A children's picnic table stands on four of these, two at each end, so the year's need is 8,000. One pattern should fit all four places.

Coordinates are distance out from the table's centre line, then height above ground. The foot's outer edge stands at 468, 0. The upper end meets the underside of the top at height 558. M8 x 70 cup-head bolts with 8 mm square necks come in from the leg's outboard face. Two join it to a level bearer at 206, 260 and 286, 220; one joins it to the top's batten at 102, 504. Beyond the leg, each bolt needs 22 mm for the neighbour and 10.7 for washer and nut.

A fold-up seat turns beside it. Raised, the seat's nearest edge is at 289, 304, and must not touch.

At worst, 1,150 N hangs on the bearer 536 mm out, turning the bearer joint with about 330 Nm. The feet stand on wet grass.

Three bolts and the foot fix the line of the leg: 31 degrees from upright, with its outer edge about 3 mm clear of the raised seat. Both ends are cut parallel at that angle, so the foot sits flat and the top end meets the boards.

The bolt length sets the thickness. Of 70 mm, 32.7 is taken, and a leg of 35 leaves 2.3 mm of thread past the nut. A width of 110 spans both bearer bolts. At 330 Nm the section through the inner bolt's hole sees about 5.5 MPa. The inner bolt is only 19 mm from the edge, which I accept and would load-test.

The top bolt sits in the middle of the width, 63 mm from the end along the grain, so the end is unlikely to split.

Pine, two mitre cuts, one drilling jig and a pressure treatment make it. Plain pine rots on wet grass, from the end grain of the foot upward, so the leg is pressure-treated for ground contact. That is done once it is cut and drilled, so that the foot's end grain and the holes take up preservative too, and the leg is dried before it is bolted up. Copper in the preservative eats thin zinc plating, so I ask the fixings' designer for stainless steel bolts, washers and nuts in the leg's three holes, 12 of each per table. Their sizes stay the same, and so does the leg's thickness. The holes are 8.4 mm, close enough for the square necks to bite, and go straight through, so the leg can be turned to fit any corner.

The model, in CadQuery:

```python
"""Leg. Lies along x, foot toward -x; the two end cuts are parallel."""
# Pine, pressure-treated for ground contact once cut and drilled

from math import cos, radians, sin, tan
import cadquery as cq

HEIGHT = 600
BOARD_T = 42
TOP_Z = HEIGHT - BOARD_T
FRAME_T, FRAME_R = 35, 5
LEG_W, LEG_SPLAY, FOOT_X = 110, 31, 468
SPLAY = radians(LEG_SPLAY)
LEG_L = TOP_Z / cos(SPLAY)
LEG_X = FOOT_X - LEG_W / 2 / cos(SPLAY) - TOP_Z / 2 * tan(SPLAY)
CROSSING_BOLTS = [(206, 260), (286, 220)]  # x, z
TOP_BOLT = (102, 504)  # in the middle of the leg, over 7 d from its end
NECK_HOLE = 8.4
LEG_PLANE = cq.Plane(origin=(LEG_X, 0, TOP_Z / 2), xDir=(-sin(SPLAY), 0, cos(SPLAY)), normal=(0, 1, 0))
LEG_BOLTS = [LEG_PLANE.toLocalCoords(cq.Vector(x, 0, z)).toTuple()[:2] for x, z in CROSSING_BOLTS + [TOP_BOLT]]

# the space between the two end cuts, wider than the leg
skew = LEG_W * tan(SPLAY)
between_cuts = (
    cq.Workplane("XY")
    .polyline([
        (-LEG_L / 2 + skew, -LEG_W),
        (LEG_L / 2 + skew, -LEG_W),
        (LEG_L / 2 - skew, LEG_W),
        (-LEG_L / 2 - skew, LEG_W),
    ])
    .close()
    .extrude(FRAME_T, both=True)
)

leg = (
    cq.Workplane("XY")
    .box(LEG_L + 2 * LEG_W, LEG_W, FRAME_T)
    .edges("|X")
    .fillet(FRAME_R)
    .intersect(between_cuts)
    .faces(">Z")
    .workplane(origin=(0, 0, 0))
    .pushPoints(LEG_BOLTS)
    .hole(NECK_HOLE)
)

result = leg
```
